Beside one cheek of a robot's turntable, a pocket in the deck holds three large bolt heads, and it needs a lid that keeps out dirt and takes a fitter's foot, 1 kN. Measured from the swivel axis, x forward and y to that side, the pocket spans x ±150 and y 236 to about 327; the heads end 1.5 mm below the deck's face. The cheek's foot ends at y 212, a cable duct begins behind x −162, the deck's rim is at radius 405, and M6 threads wait at (−135, 335), (15, 372) and (232, 248). Yearly need: 300.

A flat lid is enough, since the deck's face is flat and the heads lie under it. I cut it from 3 mm mild steel by laser, with no bends.

A foot in the middle of the 91 mm span, spread over 100 mm of length, gives 1,000 × 91 / 4 = 22.8 N m on 150 mm³. That is about 150 MPa, under yield, and it sags 0.3 mm, so the plate stays off the bolt heads.

The straight edges keep 6 mm from the cheek's foot and from the duct. The outer edge follows the deck at radius 394, 11 mm inside the rim, with rounded corners. Three 6.6 mm holes match the threads.

The upper outline is chamfered 0.5 mm because hands and boots meet it, and the plate is powder coated.

CAD program (CadQuery, mm):

```python
"""Far cover."""

import math
import cadquery as cq

EDGE_BREAK = 0.5
CLEARANCE = {3: 3.4, 4: 4.5, 5: 5.5, 6: 6.6, 8: 9, 10: 11, 12: 13.5, 16: 17.5}


def on_rim(radius, y, r, side=-1):
    """A round corner at height y that runs into a rim of that radius."""
    return (side * math.sqrt((radius - r + 0.3) ** 2 - y * y), y, r)


COVER_T = 3
CORNER = (-156, 218)
CORNER_R = 12
FAR_COVER = [(*CORNER, 0), on_rim(394, 232, 14, 1), (0, 0, 394), on_rim(394, 352, 16)]
FAR_SCREWS = [(-135, 335), (15, 372), (232, 248)]


def tangents(circles):
    """The straight from each circle (x, y, radius) to the next."""
    runs = []
    for (ax, ay, ar), (bx, by, br) in zip(circles, circles[1:] + circles[:1]):
        heading = math.atan2(by - ay, bx - ax) - math.asin((br - ar) / math.hypot(bx - ax, by - ay))
        s, c = math.sin(heading), math.cos(heading)
        runs.append(((ax + ar * s, ay - ar * c), (bx + br * s, by - br * c)))
    return runs


runs = tangents(FAR_COVER)
outline = cq.Workplane("XY").moveTo(*runs[0][0]).lineTo(*runs[0][1])
for start, end in runs[1:]:
    outline = outline.tangentArcPoint(start, relative=False).lineTo(*end)

result = (
    outline.close()
    .extrude(COVER_T)
    .edges("|Z")
    .edges(cq.selectors.NearestToPointSelector((*CORNER, COVER_T / 2)))
    .fillet(CORNER_R)
    .faces(">Z")
    .edges()
    .chamfer(EDGE_BREAK)
    .faces(">Z")
    .workplane(origin=(0, 0, 0))
    .pushPoints(FAR_SCREWS)
    .hole(CLEARANCE[6])
)
```
